We need the chassis of a six-wheel sewer crawler, 200 a year, which holds its drives in dry gas at up to 0.83 bar. Measured from the floor under the middle axle, the axles lie at x = -110, 0 and 110 mm, at heights of 65, 62.5 and 65, each with a 12 x 21 x 5 inner bearing 26.5 to 31.5 mm from the centre plane. Between them on each side run gears of 57.5 mm outside diameter, with two idlers on 8 mm pins; a 5 mm plate with three axle bearings closes each gear row. Inside lie two gearmotors, 36 mm across and 75.5 long, their faces at x = 27 and -27. A camera head plugs into the front at height 70 with a stepped 47 and 45 mm pilot, and a lid closes the top at 101.5. A rear plate passes on a recovery pull of 1.5 kN at height 43. The middle wheels begin 49.5 mm from the centre plane.

Bearings, gear centres and seal faces must agree with each other, so I mill the chassis from one block of 6061-T6, 300 x 90 mm and 75.5 high.

Two 36 mm motors don't fit side by side between the gear rows. They lie in line in a room 264 x 51. Its 8.5 mm corners let a 16 mm cutter reach the floor, 63.5 deep, at four diameters.

A 6 mm wall is left between room and gear case. It carries the inner bearings and idler pins. The case has a radius of 29.5 round each gear, 0.75 more than the tooth tips, and the side plates sink flush into 5 mm pockets.

The floor is 12 mm thick, so the M4 threads for the motor mounts end blind and can't leak. An O-ring groove surrounds the room in the top face, inside the lid's threads. Four M5 threads in the tail wall, which is at least 18 mm thick, take the recovery pull over 10 mm of engagement.

The part in CadQuery (millimetres):

```python
"""Body."""

import math
import cadquery as cq

THREADS = {1.6: (0.35, 1.25), 2: (0.4, 1.6), 2.5: (0.45, 2.05), 3: (0.5, 2.5), 4: (0.7, 3.3), 5: (0.8, 4.2), 6: (1, 5), 8: (1.25, 6.8)}  # pitch, tap drill
COUNTERBORE = {2.5: 5, 3: 6, 4: 7.5, 6: 10.5}
DRILL_POINT = 140
GROOVES = {1: (1.6, 0.78), 1.5: (2, 1.15), 2: (2.7, 1.5)}  # O-ring cord: groove width, depth
LEAD_IN, PRESS, LIGHT_PRESS = 0.4, 0.02, 0.01  # chamfer at a seat's mouth; how far a press fit's hole is under size, and one for a bearing with thin rings
AXLE_PITCH, AXLE_Z, MID_AXLE_Z = 110, 65, 62.5
BODY_L, BODY_W, BODY_R = 300, 90, 6  # the tail is as long as the nose
NOSE_X, SIDE_Y = BODY_L / 2, BODY_W / 2
BELLY_Z, SEAM_Z, BELLY_EDGE = 26, 101.5, 1.5
CHIN_R, CHIN_SLOPE = 75, 30  # the end faces are rounded below, to clear the pipe
ROOM_L, ROOM_W, ROOM_R = 264, 51, 8.5  # motor room
FLOOR_Z, PAD_Z, PAD_L, PAD_W = 38, 40, 46, 17  # floor, and the pad on it that carries the bearing post and stops the motor bulkheads
DECK_Z, LEDGE_L = 83, 10  # the board carrier lies on the bulkheads and on a ledge in the tail
LID_SEAL_OFF = 3.5  # from the room to the middle of the lid's O-ring
HEAD_Z = 70
NOSE_BORES, NOSE_STEP = (47, 45), 12.8  # the nose housing's O-ring passes the screws in the wider bore
NOSE_SCREW, NOSE_SCREW_AT, NOSE_SCREW_SINK = (6, 40, 5, 9.5), (-8, 25.3), 5  # ISO 7379: shoulder, its length, thread, its length; under the lid, so the head cannot be freed while the body holds gas
NOSE_SCREWS = [(NOSE_X + NOSE_SCREW_AT[0], way * NOSE_SCREW_AT[1]) for way in (-1, 1)]
TAIL_BORE = 24
IDLER_Z = (AXLE_Z + MID_AXLE_Z) / 2
AXLES = [(-AXLE_PITCH, AXLE_Z), (0, MID_AXLE_Z), (AXLE_PITCH, AXLE_Z)]
IDLERS = [(-AXLE_PITCH / 2, IDLER_Z), (AXLE_PITCH / 2, IDLER_Z)]
CASE_R = 29.5
CASE_WAIST = 10
CASE_Y, PLATE_Y = 31.5, 40  # floor of the gear case, inner face of the side plate
PLATE_L, PLATE_Z, PLATE_R, PLATE_PLAY = 287, (29, 98.5), 12, 0.15
PLATE_SCREWS = [(way * x, z) for way in (-1, 1) for x in (AXLE_PITCH / 4, 3 * AXLE_PITCH / 4, 135) for z in (35.5, 92)]
INNER_BEARING = (12, 21, 5)
INNER_LIP_D = 19
IDLER_PIN = (8, 16)
POST_SCREWS = [(0, -4.5), (0, 4.5)]
MOTOR_FEET = [(way * x, way * 21.2) for way in (1, -1) for x in (27.5, 37.5)]  # on the roomy side
LID_SCREW_Y = 37.5
LID_END_X = 141.5
LID_NOTCH_X = 124
LID_SCREWS = [(x, way * LID_SCREW_Y) for x in (-LID_END_X, -72, 8, 72, LID_NOTCH_X, LID_END_X) for way in (-1, 1)] + [(-LID_END_X, 0), (LID_END_X, 0)]
TAIL_PLATE, TAIL_PLATE_Z = (68, 69, 12, 10), 63.5  # width, height, corner, thickness
TAIL_SCREWS = [(y, z) for y in (-28, 28) for z in (-23, 23)]
SOCKET_Z, TOW_Z = 79, 43  # the eye clears a 25 plug at any angle
TOW_SHANK = 17
TOW_ROOM_D = 20
TAIL_VALVE = (19, -1.5)
ROTATE_MOTOR_X = 113
ROTATE_T = 8
ROTATE_WALL = 3
ROTATE_FEET = [(ROTATE_MOTOR_X + ROTATE_WALL - ROTATE_T / 2, y) for y in (-21.7, 21.7)]
CARRIER_SCREWS = [(-127, -16), (-127, 16)]  # two of the control board's screws go on into the motor bulkheads, so the carrier lifts out with its boards
BRAKE_RESISTOR_AT = (-84, -17.3)


def drill_tip(d):
    return d / 2 / math.tan(math.radians(DRILL_POINT / 2))


def tap_depths(d, engaged):
    """Depth of the thread and of the drilled hole for a screw that enters so far."""
    thread = round(engaged + 1.5 * THREADS[d][0] + 0.1, 1)
    return thread, round(thread + 1.5 * THREADS[d][0] + 0.1, 1)


def tapped(d, engaged):
    (thread, hole), core = tap_depths(d, engaged), THREADS[d][1]
    return [(d / 2, 0), (d / 2, -thread), (core / 2, -thread), (core / 2, -hole), (0, -hole - drill_tip(core))]


def plain(d, depth):
    return [(d / 2, 0), (d / 2, -depth), (0, -depth)]


def seat(d, depth, lead=LEAD_IN):
    return [(d / 2 + lead, 0), (d / 2, -lead), (d / 2, -depth), (0, -depth)]


def holes(workplane, points, corners):
    """The shape of a hole at each point of the workplane, against its normal."""
    tool = cq.Workplane("XZ").polyline([(0, 0), *corners]).close().revolve(360, (0, 0, 0), (0, 1, 0)).val()
    return workplane.pushPoints(points).eachpoint(lambda loc: tool.moved(loc), True)


def level(z):
    return cq.Workplane("XY", origin=(0, 0, z))


def rounded_box(length, width, r, z0, z1, x=0):
    """A block between two heights, with rounded upright edges."""
    return (
        cq.Workplane("XY", origin=(x, 0, z0))
        .box(length, width, z1 - z0, centered=(True, True, False))
        .edges("|Z")
        .fillet(r)
    )


def room(z0, grow=0):
    return rounded_box(ROOM_L + 2 * grow, ROOM_W + 2 * grow, ROOM_R + grow, z0, SEAM_Z)


def chin_cut():
    """The cone that rounds the lower edge of the nose."""
    back = 20 * math.tan(math.radians(CHIN_SLOPE))
    return (
        level(BELLY_Z + CHIN_R)
        .polyline([(NOSE_X, CHIN_R), (NOSE_X - back, CHIN_R + 20), (NOSE_X + 1, CHIN_R + 20), (NOSE_X + 1, CHIN_R)])
        .close()
        .revolve(360, (0, 0, 0), (1, 0, 0))
    )


def gear_case(side):
    """Round each of the five gears, with a waist between them."""
    return (
        side.workplane(offset=CASE_Y)
        .pushPoints(AXLES + IDLERS)
        .cylinder(PLATE_Y - CASE_Y, CASE_R, centered=(True, True, False), combine=False)
        .combine()
        .edges("|Y")
        .filter(lambda e: abs(e.Center().z - IDLER_Z) > 5)
        .fillet(CASE_WAIST)
    )


def plate_pocket(side):
    return (
        side.workplane(offset=PLATE_Y)
        .pushPoints([(0, sum(PLATE_Z) / 2)])
        .box(PLATE_L + 2 * PLATE_PLAY, PLATE_Z[1] - PLATE_Z[0] + 2 * PLATE_PLAY, SIDE_Y - PLATE_Y, centered=(True, True, False))
        .edges("|Y")
        .fillet(PLATE_R + PLATE_PLAY)
    )


SIDES = [cq.Plane((0, 0, 0), (1, 0, 0), (0, -1, 0)), cq.Plane((0, 0, 0), (-1, 0, 0), (0, 1, 0))]  # right, left: z points outward
NOSE = cq.Workplane(cq.Plane((NOSE_X, 0, HEAD_Z), (0, 1, 0), (1, 0, 0)))  # y up
TAIL = cq.Workplane(cq.Plane((-NOSE_X, 0, TAIL_PLATE_Z), (0, -1, 0), (-1, 0, 0)))  # y up

NOSE_SCREW_HOLE = (NOSE_SCREW[0] + 0.1, NOSE_SCREW_SINK + NOSE_SCREW[1] + 1)  # diameter and depth of its plain part
NOSE_SCREW_THREAD = (SEAM_Z - NOSE_SCREW_HOLE[1], NOSE_SCREWS, NOSE_SCREW[2], NOSE_SCREW[3] - 1)
TAIL_WAY = NOSE_X - ROOM_L / 2 + LEDGE_L + 1  # from the tail into the motor room
FLOOR_THREADS = [(FLOOR_Z, ROTATE_FEET + MOTOR_FEET, 4, 6), (PAD_Z, POST_SCREWS, 4, 7), (FLOOR_Z, [BRAKE_RESISTOR_AT], 3, 5)]

body = rounded_box(BODY_L, BODY_W, BODY_R, BELLY_Z, SEAM_Z).faces("<Z").edges().chamfer(BELLY_EDGE)
body = body.cut(chin_cut()).cut(chin_cut().mirror("YZ"))

# motor room
deep = rounded_box(ROOM_L - LEDGE_L, ROOM_W, ROOM_R, FLOOR_Z, SEAM_Z, LEDGE_L / 2)
pad = rounded_box(PAD_L, PAD_W, 1, FLOOR_Z, PAD_Z)
body = body.cut(room(DECK_Z)).cut(deep.cut(pad))

# groove of the lid's O-ring
groove_w, groove_depth = GROOVES[2]
groove_z = SEAM_Z - groove_depth
body = body.cut(room(groove_z, LID_SEAL_OFF + groove_w / 2).cut(room(groove_z, LID_SEAL_OFF - groove_w / 2)))

body = body.cut(holes(level(SEAM_Z), LID_SCREWS, tapped(3, 5)))
body = body.cut(holes(level(DECK_Z), CARRIER_SCREWS, tapped(3, 5)))
for z, points, d, engaged in FLOOR_THREADS + [NOSE_SCREW_THREAD]:
    body = body.cut(holes(level(z), points, tapped(d, engaged)))

wall = CASE_Y - ROOM_W / 2
for plane in SIDES:
    side = cq.Workplane(plane)
    case_floor = side.workplane(offset=CASE_Y)
    body = (
        body.cut(plate_pocket(side))
        .cut(gear_case(side))
        .cut(holes(case_floor, AXLES, seat(INNER_BEARING[1] - LIGHT_PRESS, INNER_BEARING[2])))
        .cut(holes(case_floor, AXLES, plain(INNER_LIP_D, wall + 1)))
        .cut(holes(case_floor, IDLERS, seat(IDLER_PIN[0] - PRESS, wall + 1)))
        .cut(holes(side.workplane(offset=PLATE_Y), PLATE_SCREWS, tapped(3, 5)))
    )

body = (
    body.cut(holes(NOSE, [(0, 0)], seat(NOSE_BORES[0], NOSE_STEP, 1)))
    .cut(holes(NOSE.workplane(offset=-NOSE_STEP), [(0, 0)], seat(NOSE_BORES[1], NOSE_X - ROOM_L / 2 + ROOM_R - NOSE_STEP, 0.8)))
    .cut(holes(level(SEAM_Z), NOSE_SCREWS, plain(COUNTERBORE[6], NOSE_SCREW_SINK)))
    .cut(holes(level(SEAM_Z), NOSE_SCREWS, plain(*NOSE_SCREW_HOLE)))
    .cut(holes(TAIL, [(0, SOCKET_Z - TAIL_PLATE_Z)], seat(TAIL_BORE, TAIL_WAY)))
    .cut(holes(TAIL, TAIL_SCREWS, tapped(5, 10)))
    .cut(holes(TAIL, [(0, TOW_Z - TAIL_PLATE_Z)], plain(TOW_ROOM_D, TOW_SHANK - TAIL_PLATE[3] + 1)))
    .cut(holes(TAIL, [TAIL_VALVE], tapped(5, 5)))
    .cut(holes(TAIL, [TAIL_VALVE], plain(THREADS[5][1], TAIL_WAY)))  # gas way
)

result = body
```
